The last free gear in a micro servo's train turns on a fixed 1 mm hardened pin and drives the output wheel, which has 22 teeth of module 0.4 at 25°. Driver and output wheel share one axis, 6 mm from the pin; the driver is a pinion of 8 teeth, module 0.35, 20°. From this gear's underside, which rests on the gear below with 0.03 mm of play, the driver's teeth reach to 2.27 mm, the output wheel lies from 2.3 to 5.9 mm, and the cover's ceiling is at 6.5 mm. A stalled servo puts 38 N on the output wheel's teeth, and jams happen in service. The cover is 9.7 mm wide inside at the wheel, and the year's need is 100,000.

With 38 N on an 8-tooth pinion, the root stress settles this gear: 38 / (3.6 x 0.4 x 0.4) = 66 MPa, with 0.4 as form factor. That is past the yield of acetal, so I mould it in glass-filled nylon, which bears about 110 when moist.

The wheel has 26 teeth, 9.49 mm over the tips, and a face of 2.1 mm that ends 0.2 mm under the output wheel. The pinion's teeth run to 6.0 mm, past the full face of the output wheel. Above them a plain hub of 2.4 mm goes up to 6.4 mm, so the gear meets the ceiling at a small radius, with 0.1 mm of end play.

The 1.04 mm bore runs the whole length and keeps the gear upright on its pin. It is formed in the same mould half as the teeth.

The part in build123d (millimetres):

```python
"""Third gear."""

from math import acos, cos, degrees, hypot, pi, radians, sin, sqrt, tan
from build123d import *

WALL = 0.6
LEAD_IN = 0.2
STAGES = [(0.2, 25, 0.12, (7, 0.45, 1.06, 1.9), (46, -0.45, 8.62, 9.46)),
          (0.25, 25, 0.1, (11, 0.3, 2.38, 3.38), (38, -0.78, 8.52, 9.5)),
          (0.35, 20, 0.06, (8, 0.5, 2.33, 3.78), (26, -0.35, 8.08, 9.49)),
          (0.4, 25, 0.06, (8, 0.25, 2.5, 4.15), (22, -0.25, 7.7, 9.34))]
PINIONS, WHEELS = [stage[3] for stage in STAGES], [stage[4] for stage in STAGES]
ROOT_ROUND = 0.3  # in modules
TURRET_Z = 23
CEILING_Z = TURRET_Z - WALL
WHEEL_Z = [(13.75, 14.5), (14.7, 15.7), (15.9, 18), (18.2, 21.8)]
END_PLAY = 0.1
RUNNING = 0.04
THIRD_TEETH_Z, THIRD_HUB_D = 21.9, 2.4
GATE_R, GATE_SINK_D, GATE_SINK = 3.2, 0.9, 0.3  # three gate marks lie sunk in each wheel's underside
PIN_D = 1


def polar(r, angle):
    return r * cos(radians(angle)), r * sin(radians(angle))


def level(z, x=0):
    return Plane.XY.shift_origin((x, 0, 0)).offset(z)


def involute_gear(module, pressure_angle, backlash, teeth, shift, root_d, tip_d, first_tooth):
    """Spur teeth with round roots, each thinned by half the backlash, with the first one at the given angle."""
    alpha = radians(pressure_angle)
    base, root, tip = module * teeth / 2 * cos(alpha), root_d / 2, tip_d / 2
    foot = max(base, root + ROOT_ROUND * module)

    def half(r):
        roll = acos(min(base / r, 1))
        return degrees((pi / 2 + 2 * shift * tan(alpha) - backlash / 2) / teeth + tan(alpha) - alpha - tan(roll) + roll)

    start, end = (sqrt(r * r - base * base) for r in (foot, tip))
    flank, step = [hypot(base, start + (end - start) * part) for part in (0, 0.35, 0.6, 0.8, 1)], 360 / teeth
    edges = []
    for a in (first_tooth + k * step for k in range(teeth)):
        edges += [Edge.make_spline([Vector(polar(r, a - half(r))) for r in flank]),
                  Edge.make_three_point_arc(polar(tip, a - half(tip)), polar(tip, a), polar(tip, a + half(tip))),
                  Edge.make_spline([Vector(polar(r, a + half(r))) for r in flank[::-1]]),
                  Edge.make_three_point_arc(polar(foot, a + half(foot)), polar(root, a + step / 2), polar(foot, a + step - half(foot)))]
    with BuildSketch() as gear:
        make_face(edges)
    return gear.sketch


def pinion_teeth(stage, toward):
    """A tooth points toward the wheel."""
    return involute_gear(*STAGES[stage][:3], *PINIONS[stage], toward)


def wheel_teeth(stage, toward):
    """A gap points toward the pinion."""
    return involute_gear(*STAGES[stage][:3], *WHEELS[stage], toward + 180 / WHEELS[stage][0])


def rims(part, z, d):
    """The circular edges of diameter d at height z."""
    return [e for e in part.edges().filter_by(GeomType.CIRCLE) if abs(e.center().Z - z) < 1e-4 and abs(2 * e.radius - d) < 1e-3]


UP = (Align.CENTER, Align.CENTER, Align.MIN)
GATES = [polar(GATE_R, 60 + 120 * k) for k in range(3)]


def compound_gear(stage, toward, teeth_top, shaft):
    """The wheel of one stage under the pinion of the next, free on its shaft; toward: where its driver and its driven wheel lie."""
    low, high = WHEEL_Z[stage]
    with BuildPart() as gear:
        extrude(wheel_teeth(stage, toward[0]), amount=high - low)
        extrude(pinion_teeth(stage + 1, toward[1]), amount=teeth_top - low)
        Cylinder((shaft + RUNNING) / 2, teeth_top - low, align=UP, mode=Mode.SUBTRACT)
        chamfer(rims(gear, 0, shaft + RUNNING), LEAD_IN / 2)
        with Locations(*GATES):
            Cylinder(GATE_SINK_D / 2, GATE_SINK, align=UP, mode=Mode.SUBTRACT)
    return gear.part


low = WHEEL_Z[2][0]
with BuildPart() as gear:
    add(compound_gear(2, (180, 180), THIRD_TEETH_Z, PIN_D))
    with BuildSketch(level(THIRD_TEETH_Z - low)):
        Circle(THIRD_HUB_D / 2)
        Circle((PIN_D + RUNNING) / 2, mode=Mode.SUBTRACT)
    extrude(amount=CEILING_Z - END_PLAY - THIRD_TEETH_Z)

result = gear.part
```
